A 15 kg bench pump stands on four rubber feet, but its lowest part would hang 2 mm below their soles. We want a spacer above each foot that gives this part at least 8 mm of air above the bench.

The feet are 20 across, with an M6 stud 23 long that passes through the spacer into the pump. At the rear the spacer meets a flat round pad, 20 across. At the front it meets two parallel ribs, each with a flat crest 1.5 mm wide, whose centre lines run 5.75 mm either side of the stud. The front thread starts between the ribs, 2.5 mm behind their crests, and is 13 deep; the rear one starts at the pad and is 15 deep. Splashes of water and ethanol are normal. That makes 6,000 spacers a year.

The spacer carries only about 145 N / 4 = 36 N, so its shape follows from what it stands between. The front ribs set the least diameter: their crests reach out to 5.75 + 0.75 = 6.5 mm from the stud, so anything under 13 mm across would rest on part of a crest. At 20 mm it covers both ribs, and it matches the foot and the rear pad.

It is 11.5 mm long, which gives the lowest part 9.5 mm of air before the feet take the weight, and leaves 23 − 11.5 = 11.5 mm of stud. The rear thread takes all of that and the front one 9 mm, so the stud bottoms in neither. The 6.6 mm bore clears the stud.

The length allows for the feet to sink. Each foot has about 18 mm of rubber over 314 mm², and at a common modulus of 3 MPa it sinks 36 × 18 / (314 × 3) = 0.7 mm, which leaves 8.8 mm of air. A 10.5 mm spacer would give 8.5 mm on unloaded feet, but only 7.8 mm under the pump's weight, 0.2 mm too little.

A plain bush like this is turned and drilled from bar. I use 6061-T6 aluminium, which stands up to splashes without plating. The outer edges are broken by 0.5 mm.

CAD program (OpenSCAD, mm):

```openscad
// Foot spacer.

$fn = 96;

EDGE = 0.5;
CLEAR_M6 = 6.6;
AXIS_Z = 97;  // above the bench, before the feet sink
SQUARE = 120;
HALF = SQUARE / 2;
SKIN = 3;
RIB_H = 2.5;
DECK = HALF + SKIN;
FOOT_D = 20;
FOOT_H = 20;
SPACER_H = AXIS_Z - DECK - RIB_H - FOOT_H;

// A solid of revolution about z from (radius, z) corners.
module turned(profile) {
    rotate_extrude()
        polygon(profile);
}

bore = CLEAR_M6;
outside = FOOT_D;
width = SPACER_H;

turned([
    [bore / 2, 0],
    [outside / 2 - EDGE, 0],
    [outside / 2, EDGE],
    [outside / 2, width - EDGE],
    [outside / 2 - EDGE, width],
    [bore / 2, width]
]);
```
